The long sides of a carrier's load bed have fences that fold inward. Each fence's outer loop is made of two equal halves, joined at mid-length; this is one half. Datum: the hinge axis, at mid-length; "up" means away from the axis, mm.

- The hinge turns on the loop's lower tube, 25.4 diameter, 256 from the middle. The axis is 19.7 above the bed.
- Three pins of 12.7 pass through that tube, square to the plane of the fence, at 193.5, 256 and 318.5.
- A tie tube joins the loop's ends, 138 up.
- Upright, the fence stands at least 300 above the bed.
- Folded, it may reach 390 from its axis. The folded end fences fill the space beyond 487 from the middle near the axis, and beyond 432 from 211 up.
- Load: 700 N sideways at the middle of the top.
- Outdoors, rough handling. 1,200 a year.

Both halves are the same tube turned over, so one bending set-up makes them all: S235, 25.4 x 2, two bends of 38.1 radius in one plane.

The lower run is 457 long and the top lies 336 up. That puts the fence 368 above the bed, and leaves room for the opposite fence when both are folded.

The end leg leans inward by 20 degrees. A straight leg at 457 would strike the folded end fence, which starts at 432; leaning, its axis has come in to 380 at that height.

Each leg takes half of the push: 350 N x 336 mm / 798 mm³ = 147 MPa, against 235. A push at a corner could load one leg with nearly all of it, up to 295 MPa, and should be tested.

The pin holes are 12.8, drilled through both walls for welding.

The model, in CadQuery:

```python
"""Side rail hoop. X is the hinge axis, from mid-length, and Y is up the fence."""

import cadquery as cq

TUBE_D = 25.4
RAIL_BEND_R = 38.1
SIDE_LOOP = [(457, 0), (335, 336)]
SIDE_HINGE_X = 256
SIDE_HOOP_WALL = 2
HINGE_L = 165
HINGE_STRAP = 40
PEG_XS = [s * (HINGE_L - HINGE_STRAP) / 2 for s in (-1, 1)]  # the outer pins, from the middle one
PEG_HOLE = 12.8


def hoop_path(corners):
    """Half of a rail's loop; two are butt welded at the middle of the base and of the top."""
    return [(0, 0), *corners, (0, corners[-1][1])]


def bent_tube(points, radius, wall):
    path = cq.Wire.makePolygon([cq.Vector(*p) for p in points]).fillet(radius)
    return (
        cq.Workplane("YZ")
        .circle(TUBE_D / 2)
        .circle(TUBE_D / 2 - wall)
        .sweep(path)
    )


def hoop_holes(hinge_x):
    """Where the three pins pass through the tube."""
    return [hinge_x + x for x in (0, *PEG_XS)]


pins = (
    cq.Workplane("XY")
    .pushPoints([(x, 0) for x in hoop_holes(SIDE_HINGE_X)])
    .circle(PEG_HOLE / 2)
    .extrude(TUBE_D, both=True)
)

hoop = bent_tube(hoop_path(SIDE_LOOP), RAIL_BEND_R, SIDE_HOOP_WALL).cut(pins)

result = hoop
```
